One of two legs under a 125 g desk toy; left and right should be the same part, so 60,000 a year.
- Datum: on the desk, under the leg's middle plane; y rearward, z up, mm.
- Body underside at z 16.5. From it hangs a tenon, 21.8 × 9.8 at the root, centred at y 5, ending at z 10.15. Its front corners are R2.4, its rear ones R0.8, its root fillet R0.4. It takes two 2 mm screws from below at x ±6.3.
- The legs stand 30 apart between centres and mustn't touch.
- A sole plate, 23.7 wide, y -15.85 to 10.85, z 1.0 to 2.5, closes the foot. Its two Ø6.8 screw seats rise to z 8.4.
- A rubber pad under that plate carries the weight; the leg itself stays off the desk.
- Loads: 1 m drops, and side knocks that the tenon should take, not the screws.
- Looks: a boot with its toe forward.

The tenon takes side loads only if it fits closely, so the shin has a socket of 22 × 10, 0.1 mm larger a side and 6.5 deep. Its rounder front corners match the tenon's and keep the toe forward. The mouth has a 0.4 mm chamfer that clears the root fillet.

The socket's floor is 1.6 mm thick, from z 10 down to 8.4, where the sole plate's seats press. The screws thus clamp plate, floor and body together, while the tenon stops 0.15 mm short of the floor.

The foot is 26 wide, which leaves 4 mm between the legs, and 29 long. It is hollow, with 1.6 mm walls and a toe 10 high, rounded R3.5. A rim 1 mm wide surrounds the sole plate and ends 0.5 mm above the desk.

The leg is symmetrical about its middle plane, so one ABS mould serves both sides. With 2° of draft outside it needs only a straight pull.

CAD program (build123d, mm):

```python
"""Leg."""

from build123d import *

DRAFT = 0.5
EDGE_R = 0.4
ROOT_R = 0.4  # root fillet of the tenon, and the chamfer at the socket's mouth that clears it
SEAM = 0.15  # gap above the sole plate
CLEAR_D = 2.2
ROOM_R = 0.8
LEG_H = 16.5
LEG_DRAFT = 2
FOOT_W, TOE_Y, SHIN_Y, HEEL_Y = 26, -17, -2, 12
FOOT_Z, TOE_Z, TOE_R, HEEL_R = 0.5, 10, 3.5, 0.8
LEG_WALL, LEG_RIM = 1.6, 1.0
INSTEP_R = 0.8
ANKLE_Y = (SHIN_Y + HEEL_Y) / 2
SOCKET_W, SOCKET_D, SOCKET_KEY_R = 22, 10, 2.5  # in the shin; its round front corners keep the toe forward
LEG_SCREWS = [(-6.3, ANKLE_Y), (6.3, ANKLE_Y)]
SOLE_T, PAD_T = 1.5, 1.0
SOLE_Y = (TOE_Y + HEEL_Y) / 2
UP = (0, 0, 1)
DOWN = (0, 0, -1)
CUT = Mode.SUBTRACT


def at_z(z):
    return Plane.XY.offset(z)


def circles(plane, d, points=((0, 0),)):
    with BuildSketch(plane) as sketch:
        with Locations(*points):
            Circle(d / 2)
    return sketch.sketch


def oblong(plane, w, h, centre=(0, 0), r=0):
    with BuildSketch(plane) as sketch:
        with Locations(centre):
            RectangleRounded(w, h, r) if r else Rectangle(w, h)
    return sketch.sketch


def between(plane, a0, a1, b0, b1, grown=0):
    return oblong(plane, abs(a1 - a0) + 2 * grown, abs(b1 - b0) + 2 * grown, ((a0 + a1) / 2, (b0 + b1) / 2))


def ankle(z, inset, xs=(0,)):
    """The socket in the shin, or with an inset the tenon that fills it."""
    with BuildSketch(at_z(z)) as sketch:
        with Locations(*[(x, ANKLE_Y) for x in xs]):
            Rectangle(SOCKET_W - 2 * inset, SOCKET_D - 2 * inset)
        fillet(sketch.vertices().group_by(Axis.Y)[0], SOCKET_KEY_R - inset)
        fillet(sketch.vertices().group_by(Axis.Y)[-1], ROOM_R)
    return sketch.sketch


def boot(inset):
    """The leg's outer form, or with an inset the room in its foot."""
    half, height = FOOT_W / 2 - inset, (TOE_Z - inset if inset else LEG_H) - FOOT_Z
    with BuildPart() as toe:
        extrude(between(at_z(FOOT_Z), -half, half, TOE_Y + inset, ANKLE_Y), TOE_Z - FOOT_Z - inset, UP, taper=LEG_DRAFT)
        fillet(toe.edges().filter_by(lambda e: e.center().Z > 2 * FOOT_Z and e.center().Y < 0), TOE_R - inset)
    with BuildPart() as form:
        extrude(between(at_z(FOOT_Z), -half, half, SHIN_Y + inset, HEEL_Y - inset), height, UP, taper=LEG_DRAFT)
        fillet(form.edges().filter_by(lambda e: 2 * FOOT_Z < e.center().Z < height), EDGE_R)
        add(toe.part)
        instep = form.edges().filter_by(Axis.X).sort_by_distance((0, SHIN_Y + inset, TOE_Z - inset))[0]
        if not inset:
            fillet(instep, INSTEP_R)
    return form.part


def footprint(z, inset):
    with BuildSketch(at_z(z)) as sketch:
        with Locations((0, SOLE_Y)):
            Rectangle(FOOT_W - 2 * inset, HEEL_Y - TOE_Y - 2 * inset)
        fillet(sketch.vertices().group_by(Axis.Y)[-1], HEEL_R)
        fillet(sketch.vertices().group_by(Axis.Y)[0], TOE_R - inset)
    return sketch.sketch


with BuildPart() as leg:
    add(boot(0))
    add(boot(LEG_WALL), mode=CUT)
    # Rebate for the sole plate
    extrude(footprint(FOOT_Z, LEG_RIM), PAD_T + SOLE_T + SEAM - FOOT_Z, UP, mode=CUT)
    # Socket for the body's tenon, with the two screw holes in its floor
    extrude(ankle(LEG_H, 0), LEG_H - TOE_Z, DOWN, taper=DRAFT, mode=CUT)
    chamfer(leg.faces().sort_by(Axis.Z)[-1].inner_wires()[0].edges(), ROOT_R)
    extrude(circles(at_z(TOE_Z), CLEAR_D, LEG_SCREWS), LEG_WALL, DOWN, mode=CUT)

result = leg.part
```
